Whatever a user hangs on the robot's vertical slide is screwed to this plate: normally a syringe holder, sometimes a valve. 200 a year; glue gets on it and is wiped off.

Datum: middle of the slide's carriage, heights upward. The carriage offers two leg faces, 25.5 to 31.5 either side of the middle and 76 long. They have M3 threads, 6 deep, at ±28.5 across, 34.5 up and 9.5 down. Two 3 mm dowels stand 3 proud in the right leg, seen from the front, 28.5 across, 25 up and 30 down. Between the legs lies the head's fixed cover, 4 behind the leg faces; its screw heads come within 0.9 of them.

The syringe holder has two slots for M4 screws, 17.7 apart, and takes four screws on a 17.7 square centred 81 down. Users want to shift it one step to either side and to mount their own brackets. The needle ends 146 down, so stay well above that. The load is 2 kg, 24 ahead of the plate's front, lifted at 2 m/s².

The plate hangs 76 mm below the legs, so I check it there. The load pulls with 2 × (9.8 + 2) = 24 N, some 27 mm ahead of the plate's middle: 0.65 N m. In 6.35 mm aluminium, 66 mm wide, that is about 2 MPa and 0.02 mm of bend at the lower edge. Nothing thicker is needed on a slide that should stay light.

It is milled from 6061 and anodised, 154 mm high, ending 32 mm above the needle's tip.

Twenty M4 holes, five rows of four at 17.7 mm, take the holder in its middle columns or one step to either side. The two outer holes of the top row lie over the legs, so only short screws fit there. In the others a screw may stand out behind the plate by 3 mm at most, or it hits the cover as the slide moves.

Four M3 screws are sunk in counterbores, which leaves the front flat. One dowel enters a round hole and the other a slot, so a plate taken off for cleaning returns to its place.

CAD program (CadQuery, mm):

```python
"""Tool plate, drawn lying on its back: x runs up from the middle of the carriage, y to the left as seen from the front, z forward from the leg faces."""

import cadquery as cq

PLATE_6 = 6.35
CLEARANCE = {3: 3.4, 4: 4.5, 5: 5.5, 6: 6.6, 8: 9}  # ISO 273, medium
COUNTERBORE = {3: (6.2, 3.3), 4: (8, 4.3), 5: (9.5, 5.3)}  # for ISO 4762 heads: diameter, depth
DOWEL_PLAY = 0.02
DOWEL_SLOT = 1  # of two dowels, the second lies in a slot
DOWELS = {3: (8, 3), 4: (16, 5), 6: (24, 11.3)}  # ISO 2338: length, and how far it stands out of the piece that it is pressed in
DOWEL_ROOM = 0.5  # under each end
TOOL_PLATE_W, TOOL_PLATE_U = 66, (-114, 40)
TOOL_SCREW_U = [34.5, -9.5]
TOOL_GRID, TOOL_GRID_U = 17.7, -72.3  # 5 x 4 holes M4: pitch, middle
CORNER_R = 3  # of the tool, table and fixture plates
DOWEL_U = (-30, 25)  # two dowels in one leg locate what the carriage carries
LEGS = (25.5, 31.5)  # inside, outside
SIDES = (-1, 1)


def leg_holes(stations):
    return [(u, k * (LEGS[0] + LEGS[1]) / 2) for u in stations for k in SIDES]


def leg_dowels():
    return [(u, -(LEGS[0] + LEGS[1]) / 2) for u in DOWEL_U]


TOOL_HOLES = leg_holes(TOOL_SCREW_U)


def reamed(point, d, depth):
    """A blind pin hole; its pilot goes 1 mm deeper."""
    hole = cq.Workplane("XY").moveTo(*point).circle(d / 2).extrude(depth)
    pilot = cq.Workplane("XY").moveTo(*point).circle((round(d) - 0.2) / 2).extrude(depth + 1)
    return hole.union(pilot)


def dowel_depth(d):
    return DOWELS[d][1] + DOWEL_ROOM


def dowel_seats(first, second, d):
    """Blind seats that slip over two dowels: a hole for the first, and for the second a slot that points at it."""
    width = d + DOWEL_PLAY
    slot = cq.Workplane("XY").center(*second).slot2D(DOWEL_SLOT + width, width).extrude(dowel_depth(d))
    return reamed(first, width, dowel_depth(d)).union(slot)


plate = (
    cq.Workplane("XY")
    .moveTo(sum(TOOL_PLATE_U) / 2, 0)
    .rect(TOOL_PLATE_U[1] - TOOL_PLATE_U[0], TOOL_PLATE_W)
    .extrude(PLATE_6)
    .edges("|Z")
    .fillet(CORNER_R)
    .faces(">Z")
    .workplane(origin=(TOOL_GRID_U, 0, 0))
    .rarray(TOOL_GRID, TOOL_GRID, 5, 4)
    .hole(4)  # M4
    .faces(">Z")
    .workplane(origin=(0, 0, 0))
    .pushPoints(TOOL_HOLES)
    .cboreHole(CLEARANCE[3], *COUNTERBORE[3])
    .cut(dowel_seats(*leg_dowels(), 3))
)

result = plate
```
